Each finger of a robot gripper stands on a root block that holds its gear motor. Datum: the finger's shaft; X outward from the palm, Y along the finger, Z along the shaft.

- Shaft: 8 mm thick on the +Z half, 6 mm on the other.
- The first phalanx is 30 mm wide.
- Gear motor: case 10 mm wide, X −18.4 to 10.4, put in from below. A 3 mm pin at (−4, −22) takes its torque, up to 6.4 N m.
- The block may turn on an axis along X at Y −17: a 6 mm square, milled on an 8 mm shaft and 4.8 mm deep in the block, drives it from the palm's side with 3.7 N m, and an 8 mm pin holds the outer side.
- A link's 4 mm pin goes in 10 mm above or below that axis, on the palm's side, 4.9 mm deep. The link, 3 mm thick, lies 0.1 mm off the block and can pass the whole 3.7 N m on to the other turning finger.
- A guide bar turns on a 4 mm shoulder at (12.5, −2.5), on the −Z side.
- Palm window: X −24.05 to 17.05, Z ±18.05 for the finger that stands still. The two that turn, 10° each way, have X −27.2 to 17.1 and at least Z ±21, up to the palm's deck at Y −9.
- Six a robot, 900 a year.

Holes in two directions must agree with a square and a fork, so I mill the block from 6061 aluminium, ream the holes, broach the square and anodise it. At 41 × 36 mm it fills the window of the finger that stands still. In the wider ones its lower corners swing out to 20.3 mm, and clear.

A 30.4 mm fork takes the phalanx between 2.8 mm cheeks. Below it a 10.1 mm window lets the motor in from underneath. Its torque pin sits 22.4 mm from the shaft, so 6.4 N m makes 286 N. The pin has 13 mm of metal on each side, and presses on it with 3.7 MPa.

The square is hard worked, being only 4.8 mm deep in its wall. The round shaft leaves it flats 5.3 mm wide. With the pressure rising toward their edges, 3.7 N m gives about 84 MPa, a third of the alloy's yield. Its faces are held to ±0.01 mm so that the finger doesn't rock.

The link's pin works its hole harder still, because the link pulls 1.6 mm outside the wall. When all 3.7 N m goes through the link, it pulls with up to 411 N, at one end of the 10° turn, and the hole's mouth bears about 125 MPa, under half the yield.

Both link-pin holes are drilled in every block, so one part serves as either of the linked fingers, and also as one that stands still.

CAD program (build123d, mm):

```python
"""Knuckle."""

from math import dist
from types import SimpleNamespace as Sizes
from build123d import *

SPREAD_DROP = 17
SPREAD_ARM = 10
SPREAD_PIN = 4
PROXIMAL_WIDE = 30
SIDE_PLAY = 0.2
GUIDE_PIN = (12.5, -2.5)
PIN_TIGHT = 2.97
FINGER_SHAFT = 6
PIVOT_TIGHT = 7.97
GUIDE_SCREW = Sizes(thread=3, reach=4.5, shoulder=4, long=3.1, head=(7, 1.8), runs=4.05)  # DIN 923 M3 x 3, tight in both ends of the guide bar; lever and knuckle run on its shoulder
JOURNAL, SQUARE = 8, 6  # a shaft's thick end, and its square in gear motor, cranks and knuckle
KNUCKLE = Sizes(inner=-24, outer=17, half=18, bottom=-32, floor=-11, window=(-19, 12), pin=(-4, -22))
WORM = Sizes(radius=10.4, wheel=(9.4, 7), wide=10, offset=-12.5, back=-18.4, can=20, end=-67, seat=4)  # the gear motors: module 0.75, 23 teeth, a worm of 7.8 on the motor's axis


def corners(points):
    """Corners (u, v), (u, v, radius) or (u, v, -chamfer), with each chamfer worked out as two corners."""
    out = []
    for before, point, after in zip([points[-1], *points], points, [*points[1:], points[0]]):
        if len(point) == 3 and point[2] < 0:
            out += [tuple(p - point[2] * (q - p) / dist(point[:2], other[:2]) for p, q in zip(point[:2], other)) for other in (before, after)]
        else:
            out.append(point)
    return out


def polygon(points):
    points = corners(points)
    with BuildSketch(mode=Mode.PRIVATE) as sketch:
        with BuildLine():
            Polyline(*[p[:2] for p in points], close=True)
        make_face()
        for u, v, radius in [p for p in points if len(p) == 3]:
            fillet(sketch.vertices().sort_by_distance((u, v, 0))[0], radius)
    face = sketch.sketch.face()
    return face if face.normal_at().Z > 0 else -face


def oblong(u0, u1, v0, v1, radius=0):
    return polygon([(u, v, radius)[:3 if radius else 2] for u, v in ((u0, v0), (u1, v0), (u1, v1), (u0, v1))])


def prism(face, start, end, plane=Plane.XY):
    return Solid.extrude(plane.offset(start) * face, plane.z_dir * (end - start))


def rod(diameter, start, end, at=(0, 0), plane=Plane.XY):
    return plane * Solid.make_cylinder(diameter / 2, end - start, Plane((*at, start)))


def square(side):
    return oblong(-side / 2, side / 2, -side / 2, side / 2)


def knuckle_outline():
    k = KNUCKLE
    return polygon([(k.inner, k.bottom), (k.outer, k.bottom, -4), (k.outer, 9, 9), (-12, 9, 6), (k.inner, -2, 4)])


def knuckle_plan():
    return oblong(KNUCKLE.inner, KNUCKLE.outer, -KNUCKLE.half, KNUCKLE.half, 3.5)


def knuckle_cuts():
    """The fork and the window for the gear case, seen along the finger."""
    fork, case = PROXIMAL_WIDE / 2 + SIDE_PLAY, WORM.wide / 2 + 0.05
    return oblong(KNUCKLE.window[0], 30, -fork, fork, 3.2), oblong(*KNUCKLE.window, -case, case, 2.6)


LENGTHWISE = Plane((0, 0, 0), x_dir=(1, 0, 0), z_dir=(0, 1, 0))

k, (fork, window) = KNUCKLE, knuckle_cuts()
with BuildPart() as knuckle:
    extrude(knuckle_outline(), k.half, both=True)
    add(prism(knuckle_plan(), -40, 40, LENGTHWISE), mode=Mode.INTERSECT)
    add([prism(fork, k.floor, 20, LENGTHWISE), prism(window, -40, k.floor, LENGTHWISE)], mode=Mode.SUBTRACT)
    Hole(FINGER_SHAFT / 2)
    add(rod(JOURNAL, 0, k.half), mode=Mode.SUBTRACT)
    with Locations(k.pin):
        Hole(PIN_TIGHT / 2)
    add(rod(GUIDE_SCREW.runs, -k.half, 0, GUIDE_PIN), mode=Mode.SUBTRACT)
    add([rod(PIVOT_TIGHT, 0, k.outer, (-SPREAD_DROP, 0), Plane.YZ), prism(Pos(-SPREAD_DROP, 0) * square(SQUARE), k.inner, 0, Plane.YZ)], mode=Mode.SUBTRACT)
    add([rod(SPREAD_PIN - 0.03, k.inner, k.window[0], (way * SPREAD_ARM - SPREAD_DROP, 0), Plane.YZ) for way in (1, -1)], mode=Mode.SUBTRACT)

result = knuckle.part
```
